- One of two upright guides, left and right of a cup that lifts test weights in a hardness tester. They keep the cup upright and stop it turning.
- Datum: top of the steel chassis; sideways distances count from the cup's axis.
- The cup has a flat 41 mm out on each side. Two 4 mm pins stand out of it, one above the other, at 27 and 60.5 mm when the cup is down. It rises 14 mm.
- The upper pin must reach through the guide to a lifting arm, whose inner face is 47.7 mm out.
- The cup is put in from above, and taken out for service.
- The chassis, 8 mm thick, has two 3.4 mm holes for each guide, 44.1 mm out and 12 mm apart.
- The arms carry the cup and its weights, 15 N; the guides take only side forces.
- A cover closes the room at 92 mm.
- Dry lab air, no oil. 800 a year.

Between cup and lifting arm there are 6.7 mm. Bright flat bar of 20 x 6 mm fits there with 0.1 mm to the cup and 0.6 mm to the arm, so it only needs sawing to length, a milled slot and foot, and two threads. Mild steel is enough for side forces, and zinc keeps it from rusting.

The slot is 4.1 mm wide and open at the top, so the cup drops in with both pins. One slot takes both: with 0.1 mm of play over the 33.5 mm between them, the cup can tilt by only 0.003, or 0.1 mm at 35 mm radius. The close gap to the cup's flat holds it sideways. The 3.4 mm holes let each fork shift by 0.2 mm on its M3 screws, twice that gap, so both forks must be set to a gauge on the cup's axis as they are screwed down.

At 79 mm high, the fork still stands 2.5 mm above the upper pin when the cup is fully up (60.5 + 14 + 2 = 76.5 mm). With only the slot's own play under the lower pin, 0.05 mm, a slot milled 0.1 mm short would take the cup's weight off the arms. So it ends 1 mm under that pin when the cup is down, 24 mm above the chassis (27 - 2 - 1). That leaves solid metal for two M3 threads, 9 mm deep, which are screwed from below and so need no flange in the narrow gap.

CAD program (CadQuery, mm):

```python
"""Cup fork. z = 0 on the chassis; x = 0 in the fork's middle, 44.1 mm from the cup's axis. PAD_Z, CUP_PINS_Z and FORK_TOP count from the bench."""

import cadquery as cq

PAD_Z = 451
CHASSIS_T = 8
DECK = PAD_Z + CHASSIS_T
CUP_PIN = 4
CUP_PINS_Z = (486, 519.5)
FORK_T, FORK_W, FORK_TOP, FORK_SLOT, FORK_THREAD, FORK_SCREWS = 6, 20, 538, CUP_PIN + 0.1, 9, (-6, 6)
FORK_ROOM = 1  # under the lower pin when the cup is down, so that the arms carry it
METRIC = {2: (0.4, 2.4, 3.8, 1.5), 2.5: (0.45, 2.9, 4.5, 2), 3: (0.5, 3.4, 5.5, 2.5), 4: (0.7, 4.5, 7, 3), 5: (0.8, 5.5, 8.5, 4), 6: (1, 6.6, 10, 5), 8: (1.25, 9, 13, 6), 10: (1.5, 11, 16, 8)}


def drill(d, depth, points):
    return cq.Workplane("XY").pushPoints(points).circle(d / 2).extrude(depth)


def tap(d, depth, points):
    """A blind thread, with its core hole two and a half pitches deeper."""
    pitch = METRIC[d][0]
    return drill(d, depth, points).union(drill(d - pitch, depth + 2.5 * pitch, points))


height, low = FORK_TOP - DECK, CUP_PINS_Z[0] - CUP_PIN / 2 - FORK_ROOM - DECK  # the fork's top, the slot's end
slot = (
    cq.Workplane("YZ", origin=(-FORK_T / 2, 0, height))
    .slot2D(2 * (height - low), FORK_SLOT, 90)
    .extrude(FORK_T)
)

result = (
    cq.Workplane("XY")
    .box(FORK_T, FORK_W, height, centered=(True, True, False))
    .cut(slot)
    .cut(tap(3, FORK_THREAD, [(0, y) for y in FORK_SCREWS]))
)
```
